Between forearm and wrist gearbox is a 10 mm gap for a part that carries a motor and shuts in the gearbox's oil. Origin: forearm axis; y left, z up, in mm.

Forearm side: a motor at (-68, 14.1), with a 50 pilot 2.5 high, an O-ring reaching 57 across, a 22 pinion, and four M5x16 screws at 45° on a 70 circle through its 8 mm flange.

Gearbox side: oily gear rooms, 43 across, at (-87, -22) and (-92, 21). A 10 mm shaft passes at (-87, -22), with a 10x16x4 lip seal.

Five M6 bolts cross the joint at (-17, ±42), (-28, ±42) and (-109.5, -3); two 4 mm dowels at (-26, ±29). The joint bears 75 N m.

Outside, finish flush with the castings: y = -118, z = ±50. Keep a 26 radius free round the axis. 1,500 yearly.

Everything here is a flat face or a bore square to it, so I mill it from 10 mm 6061-T6 plate. The joint's bolts only squeeze it, and aluminium bears that.

The motor's pilot sits in a recess 3 mm deep, with a 25 mm way for the pinion. Its M5 threads go right through; a 16 mm screw less the 8 mm flange leaves 8 mm engaged. Two of these threads come out in the gear rooms, outside the motor's O-ring, so all four screws go in with thread locker, which also seals the threads against the oil. The lip seal has a 4 mm deep seat on the oil side.

One O-ring, laid in a milled groove, encloses both gear rooms and the pinion's way. It bends inward round the outer M6 bolt, which therefore stays dry.

Three sunk M4 screws hold the plate to the gearbox before the wrist goes on. The nearest is 33.7 mm from the motor's axis, so its 8 mm counterbore stops 1.2 mm short of the motor's O-ring.

The inner edge is cut back to 28 mm from the axis, clear of the tool's lines.

CAD program (CadQuery, mm):

```python
"""J6 motor plate."""

import math
import cadquery as cq

LEAD = 0.5
CLEARANCE = {4: 4.5, 6: 6.6}
COUNTERBORE = {4: 8}


def polar(radius, angle, centre=(0, 0)):
    return centre[0] + radius * math.cos(math.radians(angle)), centre[1] + radius * math.sin(math.radians(angle))


def round_about(level, *circles):
    """An outline drawn tight round circles (centre, radius), counter-clockwise. A negative radius makes a waist."""
    pairs = zip(circles, circles[1:] + circles[:1])
    sides = [math.degrees(math.atan2(b[1] - a[1], b[0] - a[0]) - math.acos((r - s) / math.dist(a, b))) for (a, r), (b, s) in pairs]
    wire = cq.Workplane("YZ", origin=(level, 0, 0)).moveTo(*polar(circles[0][1], sides[-1], circles[0][0]))
    for k, (centre, radius) in enumerate(circles):
        come, go = sides[k - 1], sides[k]
        turned = (go - come) % math.copysign(360, radius)
        if k:
            wire = wire.lineTo(*polar(radius, come, centre))
        wire = wire.threePointArc(polar(radius, come + turned / 2, centre), polar(radius, go, centre))
    return wire.close()


MOTOR_PILOT_D, MOTOR_BOLT_CIRCLE = 50, 70
SPUR_ROOM_D = 43
FOREARM_HALF = 50
FOREARM_END = 722
WRIST_JOINT = 732
THICKNESS = WRIST_JOINT - FOREARM_END
RIB_Y = -11
WEB_Y = -28
BEAM_Y = -118
HALF_BEAM = [(WEB_Y, 18), (RIB_Y, 35), (RIB_Y, FOREARM_HALF), (-103, FOREARM_HALF), (BEAM_Y, 34)]
J5_PINION_AT, J6_PINION_AT = (-87, -22), (-92, 21)
WRIST_CENTRES = (20 + 30) / 2
J6_MOTOR_AT = polar(WRIST_CENTRES, -16, J6_PINION_AT)
J6_MOTOR_BOLTS = [polar(MOTOR_BOLT_CIRCLE / 2, a, J6_MOTOR_AT) for a in (45, 135, 225, 315)]
WRIST_BOLTS = [(y, z) for y in (-17, -28) for z in (-42, 42)]
OUTER_BOLT_AT = (-109.5, -3)
WRIST_DOWELS = [(-26, -29), (-26, 29)]
J6_PLATE_BOLTS = [(-51.5, 43.5), (-58, -41), (-34, -5)]  # their counterbores lie outside the land of the J6 motor's O-ring
SHAFT_SEAL = (10, 16, 4)
CORD, CHANNEL_WIDTH = 1.5, 2

plate = (
    cq.Workplane("YZ", origin=(FOREARM_END, 0, 0))
    .polyline(HALF_BEAM + [(y, -z) for y, z in reversed(HALF_BEAM)])
    .close()
    .extrude(THICKNESS)
)
for corner_y, radius in ((WEB_Y, 6.5), (-103, 10), (BEAM_Y, 8)):
    plate = plate.edges("|X").filter(lambda e: abs(e.Center().y - corner_y) < 0.01).fillet(radius)

# The pilot recess of a 60 mm motor in a face, and the way for its pinion.
plate = (
    plate.pushPoints([J6_MOTOR_AT]).circle(MOTOR_PILOT_D / 2).cutBlind(3)
    .pushPoints([J6_MOTOR_AT]).circle(25 / 2).cutBlind(THICKNESS)
    .edges(cq.selectors.NearestToPointSelector((FOREARM_END, *J6_MOTOR_AT)))
    .chamfer(LEAD)
)

# The seat of the J5 pinion's shaft seal
plate = (
    plate.copyWorkplane(cq.Workplane("YZ", origin=(WRIST_JOINT, 0, 0)))
    .pushPoints([J5_PINION_AT]).circle(SHAFT_SEAL[1] / 2).cutBlind(-SHAFT_SEAL[2])
    .pushPoints([J5_PINION_AT]).circle(12 / 2).cutBlind(-THICKNESS)
    .edges(cq.selectors.NearestToPointSelector((WRIST_JOINT, *J5_PINION_AT)))
    .chamfer(LEAD)
)

# The groove of an O-ring that is laid round an opening of another shape
outer, inner = (
    round_about(
        WRIST_JOINT,
        (J5_PINION_AT, SPUR_ROOM_D / 2 + 2 + side),
        (J6_MOTOR_AT, 15 + side),
        (J6_PINION_AT, SPUR_ROOM_D / 2 + 2 + side),
        (OUTER_BOLT_AT, -5.5 + side),
    ).extrude(-0.75 * CORD)
    for side in (CHANNEL_WIDTH / 2, -CHANNEL_WIDTH / 2)
)
plate = plate.cut(outer.cut(inner))

# Screw and dowel holes
plate = (
    plate.copyWorkplane(cq.Workplane("YZ", origin=(FOREARM_END, 0, 0)))
    .pushPoints(J6_MOTOR_BOLTS).circle(5 / 2).cutBlind(THICKNESS)
    .pushPoints(J6_PLATE_BOLTS).circle(COUNTERBORE[4] / 2).cutBlind(4.5)
    .pushPoints(J6_PLATE_BOLTS).circle(CLEARANCE[4] / 2).cutBlind(THICKNESS)
    .pushPoints([*WRIST_BOLTS, OUTER_BOLT_AT]).circle(CLEARANCE[6] / 2).cutBlind(THICKNESS)
    .pushPoints(WRIST_DOWELS).circle(4 / 2).cutBlind(THICKNESS)
)

result = plate
```
